A toothed belt drives the rear wheel of an electric skateboard; this part takes the belt and turns the wheel. Datum: inner face of the wheel's inner bearing, minus toward the board's middle.

- Belt: round-tooth, 5 pitch, 15 wide, centred at -25; 36 teeth are needed here.
- A bearing 17 × 26 × 5 sits on the fixed hanger from -21.5 to -16.5.
- Wheel core: six windows, open at 0 and 16 deep, between radii 14.6 and 18.5, parted by 3.4 spokes.
- The tyre starts at -10.5, with an opening of radius 31 that narrows to 23 at 0.
- A collar 13 across and the hanger's end, 17 across, run through the middle.

Torque 10 Nm, both ways; belt pull about 350 N. Grit and rain. No loose fasteners, please. 8,000 a year.

Teeth, bearing seat and wheel drive fit in one moulding of PA6-GF30, which needs no fasteners.

Six prongs, 14 long, enter the core's windows with 0.15 of play. Each carries about 100 N at 10 Nm, a light load on its flank. Small ribs stand 0.2 proud of the windows' outer wall and crush as the pulley is pushed in, so it sits tight and doesn't rattle.

The belt pulls 25 inboard of the wheel. Prongs alone would let the pulley tilt, so it also runs on the hanger's bearing, which sits inside the toothed rim. A lip on the wheel's side of the seat stops the bearing.

The toothed rim and the bearing's ring are separate walls joined by a 3 thick web, because one solid mass would sink as it cools. The toothed face is 17 wide for the 15 belt. Its one flange, on the wheel's side, ends 3 short of the tyre. Bearing seat and tooth tips are milled in one set-up, so that they run true.

CAD program (FreeCAD, mm):

```python
"""Wheel pulley."""

import math

import FreeCAD as App
import Part
from FreeCAD import Vector

HANGER_X = 114
SEAT_X = 66
COLLAR_T = 2.5
RING_T = 1
WHEEL_X = HANGER_X + COLLAR_T + RING_T
SPOKES = 6
SPOKE_T = 3.4
WINDOW_R = (14.6, 18.5)
PITCH = 5
WHEEL_TEETH = 36
CORD = 0.57
PLATE_T = 8
PLATE_OUT = SEAT_X + PLATE_T
PULLEY_Z = PLATE_OUT + 0.5
BELT_Z = PULLEY_Z + 18
CARRIER_D = 26
CARRIER_W = 5
CARRIER_X = BELT_Z + 8.5 - CARRIER_W
SEAT_FIT = 0.06

ORIGIN, Z_AXIS = Vector(0, 0, 0), Vector(0, 0, 1)


def turned(*points):
    """A solid of revolution about z through the points (radius, z)."""
    outline = [Vector(x, 0, z) for x, z in points]
    return Part.Face(Part.makePolygon(outline + outline[:1])).revolve(ORIGIN, Z_AXIS, 360)


def polar(radius, angle):
    return Vector(radius * math.cos(angle), radius * math.sin(angle), 0)


def arc(a, b, c):
    return Part.Arc(a, b, c).toShape()


def line(a, b):
    return Part.LineSegment(a, b).toShape()


def window(more=0, fillet=1.5):
    """One opening between the core's spokes, which the pulley's prongs fill."""
    inner, outer, side = WINDOW_R[0] - more, WINDOW_R[1] + more, SPOKE_T / 2 - more
    a_in = math.asin((side + fillet) / (inner + fillet))
    a_out = math.asin((side + fillet) / (outer - fillet))
    c_in, c_out = polar(inner + fillet, a_in), polar(outer - fillet, a_out)
    # from the outer arc along the first spoke to the inner arc
    near = [
        polar(outer, a_out),
        c_out + polar(fillet, (a_out - math.pi / 2) / 2),
        Vector(c_out.x, side, 0),
        Vector(c_in.x, side, 0),
        c_in + polar(fillet, (a_in - 3 * math.pi / 2) / 2),
        polar(inner, a_in),
    ]
    # the same along the next spoke
    far = [polar(p.Length, 2 * math.pi / SPOKES - math.atan2(p.y, p.x)) for p in near]
    middle = math.pi / SPOKES
    return Part.Wire([
        arc(near[0], near[1], near[2]),
        line(near[2], near[3]),
        arc(near[3], near[4], near[5]),
        arc(near[5], polar(inner, middle), far[5]),
        arc(far[5], far[4], far[3]),
        line(far[3], far[2]),
        arc(far[2], far[1], far[0]),
        arc(far[0], polar(outer, middle), near[0]),
    ])


def pitch_r(teeth):
    return teeth * PITCH / (2 * math.pi)


def groove(more=0):
    """One groove of an HTD 5M pulley, its mouth at the origin."""
    slope = math.atan2(1.85 - 1.55, 0.4 + 2.2)
    x, y = -2.2 + 1.4, 1.55 - 1.4 * math.tan((math.pi / 2 - slope) / 2)
    radius, mouth = 1.4 + more, 0.4 + more
    bottom = Vector(x - radius, y, 0)
    middle = Vector(x, y, 0) + polar(radius, (3 * math.pi / 2 + slope) / 2)
    side = Vector(x, y, 0) + polar(radius, math.pi / 2 + slope)
    end = Vector(mouth, side.y + (mouth - side.x) * math.tan(slope), 0)
    bottom2, middle2, side2, end2 = [Vector(p.x, -p.y, 0) for p in (bottom, middle, side, end)]
    return Part.Wire([
        line(end, side),
        arc(side, middle, bottom),
        line(bottom, bottom2),
        arc(bottom2, middle2, side2),
        line(side2, end2),
        line(end2, end),
    ])


TEETH_Z, WEB_Z, WEB_T, PRONG_L = BELT_Z - 8.5 - WHEEL_X, CARRIER_X + CARRIER_W - WHEEL_X, 3, 14
RIB_R, CRUSH = 0.8, 0.2


def pulley_grooves():
    top = groove()
    # the grooves widen towards the open end
    bottom = groove((WEB_Z - TEETH_Z) * math.tan(math.radians(0.55)))
    cut = Part.makeLoft(
        [top.translated(Vector(0, 0, WEB_Z)), bottom.translated(Vector(0, 0, TEETH_Z))], True, True
    )
    cut = cut.translated(Vector(pitch_r(WHEEL_TEETH) - CORD, 0, 0))
    return [
        cut.rotated(ORIGIN, Z_AXIS, (180 + 360 * i) / WHEEL_TEETH) for i in range(WHEEL_TEETH)
    ]


r, seat, (hub, rim) = pitch_r(WHEEL_TEETH) - CORD, (CARRIER_D - SEAT_FIT) / 2, WINDOW_R
body = turned(
    (r - 4.4, TEETH_Z), (r, TEETH_Z), (r, WEB_Z), (r + 2.5, WEB_Z + 0.4), (r + 2.5, WEB_Z + WEB_T),
    (rim + 0.5, WEB_Z + WEB_T), (rim + 0.35, 0), (hub - 0.1, 0), (hub - 0.26, WEB_Z + WEB_T),
    (seat - 1.1, WEB_Z + WEB_T), (seat - 1.2, WEB_Z), (seat, WEB_Z), (seat, WEB_Z - CARRIER_W),
    (seat + 3, WEB_Z - CARRIER_W), (seat + 3.1, WEB_Z), (r - 4.7, WEB_Z),
).cut(pulley_grooves())

# tapered prongs, level with the ends of their ribs
taper = PRONG_L * math.tan(math.radians(0.6))
prong = Part.makeLoft(
    [window(-0.15), window(-0.15 - taper, 1.5 - taper).translated(Vector(0, 0, PRONG_L))], True, True
)
prongs = [prong.rotated(ORIGIN, Z_AXIS, 360 / SPOKES * i) for i in range(SPOKES)]

# crush ribs make the prongs a tight push fit
ribs = [
    Part.makeCone(
        RIB_R, RIB_R - 0.2, PRONG_L, polar(rim + CRUSH - RIB_R, math.radians((90 + 180 * i) / SPOKES))
    )
    for i in range(2 * SPOKES)
]

result = body.multiFuse(prongs + ribs).removeSplitter()
Part.show(result)
```
